- The sleeve turns with a robot's turret and guides eleven leads out of a standing tube, so that none rubs on the tube.
- Datum: top face of the turret's crown on the turning axis, z up.
- Crown: 100 mm bore; a lip seal fills it from z −8 down.
- Standing tube: bore 70 mm, top at z −6.
- Bought rubber sealing insert for a 58 mm bore, 60 mm across when free and 12 mm thick, must be held inside the tube's mouth and go in from above.
- Two M6 threads in the crown, 65 mm from the axis, 45° and 90° round from a cast wall.
- That wall stands 60 mm from the axis.
- The leads bend away sideways above the crown.
- Splash from above must stay out (IP54). 400 pieces yearly.

Leads press and slide on this piece, so it needs smooth, rounded surfaces but little strength. Aluminium 6061 is quickly turned from a sawn blank, and anodising gives it a hard skin.

The lower barrel is 68 mm outside, leaving 1 mm to the standing tube all round. It reaches to z −35, 29 mm into the tube, and so covers the rim on which leads could chafe. A 99.9 mm step centres it in the crown and stops at z −5, clear of both tube and seal.

Inside, the 58 mm bore ends in a 2 mm lip on which the rubber insert rests. The upper mouth opens with an 18 mm radius, over which the leads bend.

The 148 mm flange covers the seal's bore and takes both screws. As these sit on one side, liquid gasket between flange and crown keeps splash out all round. On one side it is cut flat at 57 mm from the axis, 3 mm short of the wall.

The model, in CadQuery:

```python
"""Cable sleeve. z is the turning axis; the crown's top face, the brief's datum, lies at z = 421, and the cast wall toward -x."""

import math
import cadquery as cq

EDGE = 0.5  # the chamfer on turned edges
CLEAR = {6: 6.6}


def polar(r, angle, centre=(0, 0)):
    return centre[0] + r * math.cos(math.radians(angle)), centre[1] + r * math.sin(math.radians(angle))


TUBE_SEAL = (80, 100, 10)
TUBE_BORE, TUBE_TOP = 70, 415
CROWN_TOP = 421
SLEEVE_UNDER, SLEEVE_FLANGE, SLEEVE_FLAT, SLEEVE_TRUMPET, SLEEVE_SCREWS = 386, (148, 5), -57, 18, [polar(65, a) for a in (225, 270)]
SLEEVE_TOP, SLEEVE_LIP, INSERT = CROWN_TOP + SLEEVE_FLANGE[1], 2, (58, 12)
INSERT_FROM = SLEEVE_UNDER + SLEEVE_LIP

r, lip = INSERT[0] / 2, INSERT[0] / 2 - SLEEVE_LIP
neck, pilot, flange = (TUBE_BORE - 2) / 2, (TUBE_SEAL[1] - 0.1) / 2, SLEEVE_FLANGE[0] / 2
bend = polar(SLEEVE_TRUMPET, 135, (r + SLEEVE_TRUMPET, SLEEVE_TOP - SLEEVE_TRUMPET))

sleeve = (
    cq.Workplane("XZ")
    .moveTo(lip, SLEEVE_UNDER)
    .lineTo(neck - EDGE, SLEEVE_UNDER)
    .lineTo(neck, SLEEVE_UNDER + EDGE)
    .lineTo(neck, TUBE_TOP + 1)
    .lineTo(pilot - EDGE, TUBE_TOP + 1)
    .lineTo(pilot, TUBE_TOP + 1 + EDGE)
    .lineTo(pilot, CROWN_TOP)
    .lineTo(flange - EDGE, CROWN_TOP)
    .lineTo(flange, CROWN_TOP + EDGE)
    .lineTo(flange, SLEEVE_TOP - EDGE)
    .lineTo(flange - EDGE, SLEEVE_TOP)
    .lineTo(r + SLEEVE_TRUMPET, SLEEVE_TOP)
    .threePointArc(bend, (r, SLEEVE_TOP - SLEEVE_TRUMPET))
    .lineTo(r, INSERT_FROM)
    .lineTo(lip, INSERT_FROM)
    .close()
    .revolve(360, (0, 0, 0), (0, 1, 0))
)

# screws
sleeve = (
    sleeve.faces(">Z")
    .workplane(origin=(0, 0, SLEEVE_TOP))
    .pushPoints(SLEEVE_SCREWS)
    .hole(CLEAR[6])
)

# the flat clears the cast wall
wall = (
    cq.Workplane("XY", origin=(SLEEVE_FLAT - 20, 0, SLEEVE_UNDER))
    .box(20, SLEEVE_FLANGE[0], SLEEVE_TOP - SLEEVE_UNDER + 1, centered=(False, True, False))
)

result = sleeve.cut(wall)
```
